A barber chair's footrest is a loop of 16 mm steel bar that hangs below the seat. Four of these parts hold its two rear legs at the right distance from the seat's carrier plate.

- Datum: the plate's underside and the axis of an M8 screw.
- The bar runs horizontally past the screw. Its centre is 46 mm below the plate and 14 mm to the side of the screw's axis.
- The M8 x 80 cap screw, with a 13 mm head, comes up from below, passes the 5 mm plate and needs at least 12 mm of thread in a T-nut that starts 9 mm above the datum.
- 450 N on the footrest pushes the front pair up against the plate with about 780 N each.
- The footrest comes off as one piece, with these parts on it. It is in plain sight, and wet shoes drip on it.

1,600 a year.

The part has to be a spacer for the screw and a bracket for the bar at once. A plain tube does both if the bar lies in a hollow in its side and is welded there.

It is 18 mm mild steel with a 9 mm bore, and 57 mm long. That carries it 3 mm below the bar, which leaves room for the weld, and puts 14 mm of the screw into the T-nut.

The hollow has the bar's own 8 mm radius and is 3 mm deep. It locates the bar and gives the weld two long edges, and still leaves 1.5 mm of wall to the bore. The push acts 14 mm off the axis, so 780 N bends the tube with 11 N m, or 20 MPa in the full section and about 30 MPa at the hollow.

Each post is drilled and parted off in the lathe, then coped on the mill. It is chromed after welding, together with the footrest.

CAD program (OpenSCAD, mm):

```openscad
/*
Footrest post, standing on its lower end at z = 0, with the screw's axis on z.

The carrier plate's underside, the datum, is at z = 57. The constants that end
in _Z are heights above the floor, those in _Y distances from the chair's middle.
*/

$fn = 96;

VINYL = 1;
SEAT_Z = 413;
CARRIER_T = 5;
CARRIER_Z = SEAT_Z - VINYL - CARRIER_T;
BOLT_Y = 61;
POST_D = 18;
POST_BORE = 9;
REST_D = 16;
REST_Z = 361;
POST_COPE = 3;
REST_Y = BOLT_Y + (POST_D + REST_D) / 2 - POST_COPE;
POST_Z = REST_Z - REST_D / 2 - 3;

module tube(d, bore, length) {
    linear_extrude(length)
        difference() {
            circle(d = d);
            circle(d = bore);
        }
}

module rest() {
    translate([0, REST_Y - BOLT_Y, REST_Z - POST_Z])
        rotate([0, 90, 0])
            cylinder(d = REST_D, h = 2 * POST_D, center = true);
}

module post() {
    difference() {
        tube(POST_D, POST_BORE, CARRIER_Z - POST_Z);
        rest();
    }
}

post();
```
